This is the visible end of a slide-in drone battery, and it houses the latches and the charge gauge. Zero is its joint with the case; outward is positive, and x and z start at the centre line.

The case is 45 mm square there, with 1.2 walls and 3.7 corners, in flame-retardant polycarbonate. The cells, behind a 0.5 film, start at −5.8 and may push with 18 N.

Two catches, at x ±17 to ±24, move 1.7 inward against a spring 3.8 across and 6 long. Each has a button 10 tall and a flange 14 tall, and occupies +6.1 to −5.15.

The gauge board, 27 × 37 × 1, has its front at +3.7 and 2.2 × 6.5 tapping screws at x −1.5, z ±14. Four lamps shine at x −10, z −4, 2.3, 8.6 and 14.9. A status strip 10 × 36 with a button sits at x 9. An opal lens with a back plate 28 × 38 × 1 fills these openings; its lamp windows are 6 × 2.3.

Crews handle it in the dark, in dew. Quantity: 2,000 a year.

Latches, gauge and cell stop all meet in this one shell, so I let the same walls do several jobs. It is moulded in PC V0, like the case it welds to, 10.7 deep with a 1.4 front and 1.2 sides.

Each catch runs in a box of ribs. Two rails 14.2 apart guide the 14 mm flange, a short rib stops it at the front, and a back wall seats the spring. That back wall carries on 5.3 past the joint, so it also stops the film and the cells behind it. The 27 mm board just fits between the two boxes, which are 28.2 apart.

Two bosses, 5.6 long, hold the board at its height. The openings are 0.2 to 0.3 larger than the lens windows, and the lens goes in from behind. At the brief's x 9 the strip's opening ends at x 14.1 and the lens's plate at 14.0, so that long edge has no land, and a slit lets dew in. I therefore put the strip at x 8, which leaves a land of 0.9, and ask the designers of the lens, the button and the gauge board to move the strip's window, the button and its switch inward by 1 as well. Dew can still creep in round the button and the catches, so the gauge board needs a protective coat. Four tongues reach 2 into the case and line up the weld in height. Sideways the four rails do: they run out to x ±21.35 at their roots, which gives them the same fit in the case as the tongues, 0.05 on each side. Rails that stop 0.45 shorter stand 0.5 clear of the case, and the face can be welded on that far out of line. The front edge is bevelled, with corners of 8.5. All of it draws straight out from the joint, even the catch windows, since they are open at the rim.

The part in FreeCAD (millimetres):

```python
"""Battery face. Its joint with the case lies at y = -54.3, and outward is -y."""

import math
import FreeCAD as App
import Part
from FreeCAD import Vector

DRAFT, DEEP_DRAFT = 1, 0.6  # degrees: usual, and on long cores
BATTERY_W = 45
BATTERY_R = 3.7
CASE_WALL = 1.2
FACE_Y = -65
SPLIT_Y = -54.3
FACE_T = 1.4
GAUGE_X, GAUGE_ZS = -10, (-4, 2.3, 8.6, 14.9)
STRIP_X = 8  # leaves a land of 0.9 for the lens's plate
STRIP_W = 10
STRIP_H = 36
GAUGE_BOARD_Y, GAUGE_SCREWS = -57, [(-1.5, -14), (-1.5, 14)]
CATCH_X = 17.1
CATCH_TRAVEL = 1.7
CATCH_H = 10
CATCH_Y = (-60.4, -49.15)
CELL_Y = -48.5
SHIELD_T = 0.5
THIN_T = 1
Y = Vector(0, 1, 0)


def tan(angle):
    return math.tan(math.radians(angle))


def oblong(at, w, h):
    """The corners of an upright oblong, w along x and h along z."""
    return [at + Vector(x, 0, z) for x, z in ((w / 2, -h / 2), (w / 2, h / 2), (-w / 2, h / 2), (-w / 2, -h / 2))]


def outline(points, r=0):
    """A wire through the points of an oblong, with its corners rounded."""
    if not r:
        return Part.makePolygon(points + points[:1])
    corners = []
    for i, p in enumerate(points):
        u = (points[i - 1] - p).normalize() * r
        v = (points[(i + 1) % len(points)] - p).normalize() * r
        corners.append((p + u, p + (u + v) * (1 - math.sqrt(0.5)), p + v))
    edges = []
    for i, (start, middle, end) in enumerate(corners):
        edges.append(Part.Arc(start, middle, end).toShape())
        edges.append(Part.LineSegment(end, corners[(i + 1) % len(corners)][0]).toShape())
    return Part.Wire(edges)


def skin(*wires):
    """A ruled loft through the wires."""
    return Part.makeLoft(list(wires), True, True)


def pad(at, way, w, h, depth, r=0, draft=DRAFT):
    """A block or pocket that starts at a point, runs along y and narrows by its draft."""
    less = 2 * depth * tan(draft)
    return skin(outline(oblong(at, w, h), r), outline(oblong(at + way * depth, w - less, h - less), r))


def peg(at, way, d, length, draft=DRAFT):
    """A round boss that starts at a point and narrows by its draft."""
    return Part.makeCone(d / 2, d / 2 - length * tan(draft), length, at, way)


def bore(at, way, d, length):
    return Part.makeCylinder(d / 2, length, at, way)


def catch_windows():
    depth = SPLIT_Y - (CATCH_Y[0] - 0.2)
    return [pad(Vector(side * (BATTERY_W / 2 + 0.2), SPLIT_Y, 0), -Y, 5.6, CATCH_H + 0.6, depth) for side in (-1, 1)]


FACE_ROWS = [(FACE_Y, 41.4, 8.5), (FACE_Y + 1.3, 44, 9), (FACE_Y + 4.4, 44.8, 7.5), (SPLIT_Y, BATTERY_W, BATTERY_R)]  # y, width, corner


def face_room(wall):
    return [outline(oblong(Vector(0, max(y, FACE_Y + wall + 0.2), 0), w - 2 * wall, w - 2 * wall), r - wall) for y, w, r in FACE_ROWS[1:]]


inside, seat = FACE_Y + FACE_T, CATCH_X - CATCH_TRAVEL
front, back = CATCH_Y

face = skin(*(outline(oblong(Vector(0, y, 0), w, w), r) for y, w, r in FACE_ROWS))
face = face.cut(skin(*face_room(CASE_WALL)))
for window in catch_windows():
    face = face.cut(window)

added, holes = [], []
for side in (-1, 1):  # each catch runs in a box, whose back seats its spring and stops the cells
    added.append(pad(Vector(side * (seat - 0.6), inside, 0), Y, 1.4, CATCH_H + 6.8, CELL_Y - SHIELD_T - inside, draft=DEEP_DRAFT))
    added.append(pad(Vector(side * (seat + 2.5), inside, 0), Y, 6, 1.2, front - 0.1 - inside))
    for z in (-1, 1):
        added.append(pad(Vector(side * (seat + 2.5), inside, z * (CATCH_H / 2 + 2.8)), Y, 6.9, 1.4, back - inside, draft=DEEP_DRAFT))  # rails, whose outer ends locate the face sideways
        added.append(pad(Vector(side * 9, inside, z * (BATTERY_W / 2 - CASE_WALL - 0.7)), Y, 4, 1.5, SPLIT_Y + 2 - inside, draft=DEEP_DRAFT))  # tongues that locate it
for x, z in GAUGE_SCREWS:
    added.append(peg(Vector(x, inside, z), Y, 4.6, GAUGE_BOARD_Y - THIN_T - inside))
    holes.append(bore(Vector(x, GAUGE_BOARD_Y - THIN_T, z), -Y, 1.8, 5.9))
for z in GAUGE_ZS:
    holes.append(pad(Vector(GAUGE_X, inside, z), -Y, 6.2, 2.5, FACE_T, 0.6))
holes.append(pad(Vector(STRIP_X, inside, 0), -Y, STRIP_W + 0.2, STRIP_H + 0.2, FACE_T, 0.8))

for shape in added:
    face = face.fuse(shape)
face = face.removeSplitter()
for hole in holes:
    face = face.cut(hole)

result = face
Part.show(result)
```
